This nut squeezes the cable seal of an outdoor connector and also carries the cord clamp. Depths are from the connector's mouth, with the nut about to tighten.

- Housing tail: 63 x 2 thread from 184 to 205, bore 55. In front, a toothed neck, 59.6 across the roots and 62.4 across the tips.
- Seal: a washer, 39 inside and 54.7 outside, back face at 204.2, to be pushed 5 forward.
- A 3 x 8 tapping screw, radial at 181, must reach between the teeth.
- Two clamp jaws, 17.5 thick and 75.6 wide, centred at 245. They close to 15 apart and each moves out 7. Their rear faces have slots 2.9 wide and 2.4 deep, 17 either side of the middle. Clamp screws cross 28 either side.
- Cord: up to 36.8 thick, pulling the jaws back with 670 N in all.

It is turned with a spanner. Quantity: 20,000 a year.

Nut and clamp frame are one PA6 moulding, so the cord's pull goes straight from the jaws into the thread. An unscrewing core forms the thread.

Inside, a collar 49 across reaches into the tail and pushes the washer. The thread's shoulder stands 5 behind the tail's end and so limits the squeeze. The 41 cable way clears the thickest cord and flares at the back, so the cord isn't bent over an edge.

The frame's window is open on both sides, so mould slides can form it and the jaws go in from there. Two posts, 15 wide, stop the jaws when closed and carry the pull: 670/(2 × 62 mm²) = 5.4 MPa, before bending. Rails 2.4 wide guide the jaws' slots.

Six flats, 69 across at the back, take the spanner, and the corners are cored to avoid thick lumps. A low boss gives the locking screw about 6 mm of thread and seats its head before the point reaches the neck.

CAD program (CadQuery, mm):

```python
"""Gland nut."""

from math import cos, radians, sin, tan
import cadquery as cq

DRAFT = 0.5
WALL = 3
BOSS_R = 2.8
SCREW_PILOT_R = 1.15
TEETH_ROOT_R = 29.8
TEETH_END = 184
GLAND_THREAD = 63
TAIL_END = 205
CABLE_WAY_R = 20.5
NUT_R = 37
NUT_Z = 174
NUT_BACK = 213
NUT_FLATS_R = 34.5
NECK_R = 24
SHOULDER_Z = NUT_BACK - WALL
GLAND_TRAVEL = SHOULDER_Z - TAIL_END
NUT_THREAD_Z = TEETH_END + GLAND_TRAVEL + 1
FRAME_R, WINDOW_Z, WINDOW_END, NOTCH_Z, FRAME_END = 38, 236, 254, 261, 269
POST_HALF, POST_IN, RAIL_Y, RAIL = 7.5, 33.5, 17, 2.4
LOCK_SCREW_Z = 181
LOCK_SCREW_LENGTH = 8
LOCK_SCREW_SEAT = TEETH_ROOT_R + 0.1 + LOCK_SCREW_LENGTH  # the head seats before the point reaches the wall
WASHER_T = 1.21
WASHER_Z = TAIL_END - 2


def polar(radius, angle):
    return radius * cos(radians(angle)), radius * sin(radians(angle))


thread_r, disc_z = GLAND_THREAD / 2, WINDOW_Z - WALL
reach = FRAME_R + 1
flare = reach * tan(radians(DRAFT))
window = (
    cq.Workplane("XZ")
    .polyline([(0, WINDOW_Z), (reach, WINDOW_Z - flare), (reach, WINDOW_END + flare), (0, WINDOW_END)])
    .close()
    .extrude(1.5 * FRAME_R, both=True)
)
# Rails that guide the jaws, and the posts between them
rails = (
    cq.Workplane("YZ")
    .pushPoints([(RAIL_Y, WINDOW_END), (-RAIL_Y, WINDOW_END)])
    .rect(RAIL, 2 * RAIL)
    .extrude(reach, taper=DRAFT)
)
posts = (
    cq.Workplane("XY", origin=(0, 0, disc_z))
    .polyline([(0, POST_IN), (POST_HALF, POST_IN + 0.2), (POST_HALF, 2 * FRAME_R), (0, 2 * FRAME_R)])
    .close()
    .extrude(NOTCH_Z - disc_z)
    .mirror("XZ", union=True)
)
window = window.cut(rails).cut(posts).mirror("YZ", union=True)

# Round at the front, running out into six crowned spanner flats
flats = cq.Workplane("XY", origin=(0, 0, NUT_Z)).moveTo(*polar(NUT_R + 3.4, -30))
for k in range(6):
    flats = flats.threePointArc(polar(NUT_FLATS_R + 2.8, 60 * k), polar(NUT_R + 3.4, 60 * k + 30))
envelope = (
    cq.Workplane("XZ")
    .moveTo(0, NUT_Z)
    .lineTo(NUT_R - 1, NUT_Z)
    .threePointArc((NUT_R - 0.3, NUT_Z + 0.3), (NUT_R, NUT_Z + 1))
    .lineTo(NUT_R - 0.5, NUT_BACK)
    .lineTo(0, NUT_BACK + 0.9)
    .close()
    .revolve()
)
nut = flats.close().extrude(NUT_BACK + 1 - NUT_Z, taper=4).intersect(envelope)

# Neck with four ribs, and the clamp frame
frame = (
    cq.Workplane("XZ")
    .polyline([
        (0, NUT_BACK), (NECK_R, NUT_BACK), (NECK_R, disc_z - 0.4), (FRAME_R - 0.5, disc_z),
        (FRAME_R, disc_z + 0.5), (FRAME_R, NOTCH_Z), (FRAME_R - 0.2, FRAME_END - 0.8),
        (FRAME_R - 1, FRAME_END), (0, FRAME_END),
    ])
    .close()
    .revolve()
)
rib_plane = cq.Workplane("XY", origin=(0, 0, NUT_BACK - 1))
rib_height = disc_z - NUT_BACK + 2
rib_end = NUT_FLATS_R - 0.3
ribs = rib_plane.rect(4.2, 2 * NUT_R - 1.4).extrude(rib_height).union(
    rib_plane.polyline([
        (0, -2.3), (rib_end, -1.7), (rib_end, 1.7), (0, 2.3), (-rib_end, 1.7), (-rib_end, -1.7),
    ])
    .close()
    .extrude(rib_height)
)
nut = nut.union(frame).union(ribs).cut(window)

# Thread, pressure collar and bell-mouthed cable way; the frame's end is cored
bore = (
    cq.Workplane("XZ")
    .moveTo(0, NUT_Z)
    .lineTo(thread_r + 0.3, NUT_Z)
    .lineTo(thread_r, NUT_THREAD_Z)
    .lineTo(thread_r, SHOULDER_Z)
    .lineTo(NECK_R + 0.7, SHOULDER_Z)
    .lineTo(NECK_R + 0.5, WASHER_Z + WASHER_T)
    .lineTo(CABLE_WAY_R + 0.4, WASHER_Z + WASHER_T)
    .lineTo(CABLE_WAY_R, WINDOW_Z + 1)
    .lineTo(CABLE_WAY_R, WINDOW_END - WALL)
    .lineTo(CABLE_WAY_R + 0.2, NOTCH_Z)
    .threePointArc((CABLE_WAY_R + 1.3, FRAME_END - 3.5), (CABLE_WAY_R + 3, FRAME_END))
    .lineTo(0, FRAME_END)
    .close()
    .revolve()
)
core = (
    cq.Workplane("XZ")
    .polyline([
        (NECK_R + 1.2, WINDOW_END + WALL), (FRAME_R - 4, WINDOW_END + WALL),
        (FRAME_R - 3.7, FRAME_END), (NECK_R + 1, FRAME_END),
    ])
    .close()
    .revolve()
)
nut = nut.cut(bore).cut(core)

# Cored corners and grip notches
slot_mid, slot_r, slot_top = NUT_R - 3, 1.2, NUT_Z + 14
slot_top_r = slot_r - 14 * tan(radians(DRAFT))
corner = (
    cq.Workplane("XZ")
    .polyline([
        (slot_mid - slot_r, NUT_Z), (slot_mid + slot_r, NUT_Z),
        (slot_mid + slot_top_r, slot_top), (slot_mid - slot_top_r, slot_top),
    ])
    .close()
    .revolve(28)
    .rotate((0, 0, 0), (0, 0, 1), 16)
)
slot_end = (
    cq.Workplane("XZ")
    .polyline([(0, NUT_Z), (slot_r, NUT_Z), (slot_top_r, slot_top), (0, slot_top)])
    .close()
    .revolve(180)
)
for turn, angle in ((180, 16), (0, 44)):
    corner = corner.union(
        slot_end.rotate((0, 0, 0), (0, 0, 1), turn)
        .translate((slot_mid, 0, 0))
        .rotate((0, 0, 0), (0, 0, 1), angle)
    )
notch = (
    cq.Workplane("XZ")
    .polyline([
        (FRAME_R - 1.2, NOTCH_Z), (FRAME_R + 1, NOTCH_Z), (FRAME_R + 1, FRAME_END), (FRAME_R - 1.6, FRAME_END),
    ])
    .close()
    .revolve(28)
)
for k in range(6):
    nut = nut.cut(corner.rotate((0, 0, 0), (0, 0, 1), 60 * k))
    nut = nut.cut(notch.rotate((0, 0, 0), (0, 0, 1), 60 * k - 14))

# Low boss that seats the locking screw and gives it two diameters of thread
boss = (
    cq.Workplane("YZ", origin=(NUT_FLATS_R, 0, LOCK_SCREW_Z))
    .circle(BOSS_R + 0.4)
    .extrude(LOCK_SCREW_SEAT - NUT_FLATS_R, taper=1)
)
pilot = cq.Workplane("YZ", origin=(0, 0, LOCK_SCREW_Z)).circle(SCREW_PILOT_R).extrude(FRAME_R)

result = nut.union(boss).cut(pilot)
```
